- Needed: 200 a year.
- Job: holds a wound motor core while epoxy is poured round it, then stays on as its watertight skin.
- Datum: motor axis and the core's mid-plane; z downstream, y down; mm.
- Core: 81 outside, 60.6 bore, z ±5.95, with rim notches of 1.6 diameter at 90° (down), 210° and 330°. Insulators on its ends are 79 across. Wires reach z 10.9 behind; leads reach z −12.2 in front, 81 across.
- Rotor: 58.1 across, turning inside; keep at least 0.5 running gap. Every tenth added between core and rotor costs torque.
- Housing: groove 83.52 across, z −14.2 to 12.7, which should nip the can lightly. A window below, x −17.6 to −7.2 and z −14.2 to −5.2, takes the 0.6 N·m reaction and lets three leads out.
- Each lead has a rubber grommet, 2.8 across.
- Water on all sides, 0 to 25 °C.

The can is a mould and a skin at once, so it is printed in watertight resin with one end open. Printed floor down, it needs no supports inside and washes out freely.

The bore wall lies in the magnetic gap, so it is only 0.6 mm thick. At 59.2 mm bore it leaves the rotor 0.55 mm. The outer wall and floor cost no torque and are 1.2 mm.

A ledge of 79.4 mm bore carries the rim of the core and lets the insulator past. Three half-round ribs of 1.3 mm diameter enter the notches and set the angle. The outside is 83.6 mm, for a nip of 0.08 mm.

The spout is 10 × 8.6 mm, with 0.2 mm of play on each side in the window. It passes the leads through three 2.6 mm holes, which squeeze the grommets, and takes 0.6 / 0.042 = 14 N from the torque.

CAD program (CadQuery, mm):

```python
"""Stator can. The mould in which the stator is potted, which stays on as its skin. The spout under it carries the leads out."""

import cadquery as cq

LEAD_IN = 0.4
STATOR_D = 81
SHEET, SHEETS = 0.35, 34
STACK = SHEET * SHEETS
SHOE_BACK = 31.3
NOTCHES = 3
LINER = 0.8
LINER_PLAY = 0.2
COIL_FROM = SHOE_BACK + LINER_PLAY + LINER
CAN_BORE, CAN_D, CAN_FRONT, CAN_REAR = 59.2, 83.6, 14, 12.5
CAN_WALL, CAN_LINING, LEDGE_BORE, RIB_D = 1.2, 0.6, 79.4, 1.3
SPOUT_X, SPOUT_WIDTH, SPOUT_LENGTH, SPOUT_DEPTH, SPOUT_WALL, SPOUT_CHAMFER = -12.4, 10, 8.6, 42.5, 1, 0.4
SPOUT_FLOOR = SPOUT_DEPTH - CAN_WALL
LEAD_SITES = {"red": (-11.8, -8.3), "black": (-13.5, -11.3), "blue": (-10.1, -11.3)}  # x and z in the spout's floor
GROMMET_SEAT = 2.6


def can_room():
    """The inside of the can: a ring with a ledge and three ribs for the stack, and the well of the spout."""
    inner, outer, floor = CAN_BORE / 2 + CAN_LINING, CAN_D / 2 - CAN_WALL, CAN_REAR - CAN_WALL
    ring = (
        cq.Workplane("XZ")
        .polyline([
            (inner, -CAN_FRONT), (outer + LEAD_IN, -CAN_FRONT), (outer, LEAD_IN - CAN_FRONT), (outer, STACK / 2),
            (LEDGE_BORE / 2, STACK / 2), (LEDGE_BORE / 2, floor), (inner, floor),
        ])
        .close()
        .revolve(360, (0, 0, 0), (0, 1, 0))
    )
    ribs = cq.Workplane("XY").polarArray(STATOR_D / 2, 90, 360, NOTCHES).circle(RIB_D / 2).extrude(STACK / 2)
    well = cq.Workplane("XY", origin=(SPOUT_X, COIL_FROM, -CAN_FRONT)).box(
        SPOUT_WIDTH - 2 * SPOUT_WALL, SPOUT_FLOOR - COIL_FROM, SPOUT_LENGTH - SPOUT_WALL, centered=(True, False, False)
    )
    return ring.cut(ribs).union(well)


spout = (
    cq.Workplane("XY", origin=(SPOUT_X, COIL_FROM, -CAN_FRONT))
    .box(SPOUT_WIDTH, SPOUT_DEPTH - COIL_FROM, SPOUT_LENGTH, centered=(True, False, False))
    .faces(">Y")
    .edges("not <Z")
    .chamfer(SPOUT_CHAMFER)
)
can = (
    cq.Workplane("XZ")
    .polyline([
        (CAN_BORE / 2, -CAN_FRONT), (CAN_D / 2, -CAN_FRONT), (CAN_D / 2, CAN_REAR - LEAD_IN), (CAN_D / 2 - LEAD_IN, CAN_REAR),
        (CAN_BORE / 2 + LEAD_IN, CAN_REAR), (CAN_BORE / 2, CAN_REAR - LEAD_IN),
    ])
    .close()
    .revolve(360, (0, 0, 0), (0, 1, 0))
    .union(spout)
    .cut(can_room())
)
grommet_seats = (
    cq.Workplane("XZ", origin=(0, SPOUT_FLOOR, 0))
    .pushPoints(list(LEAD_SITES.values()))
    .circle(GROMMET_SEAT / 2)
    .extrude(-CAN_WALL)
)

result = can.cut(grommet_seats)
```
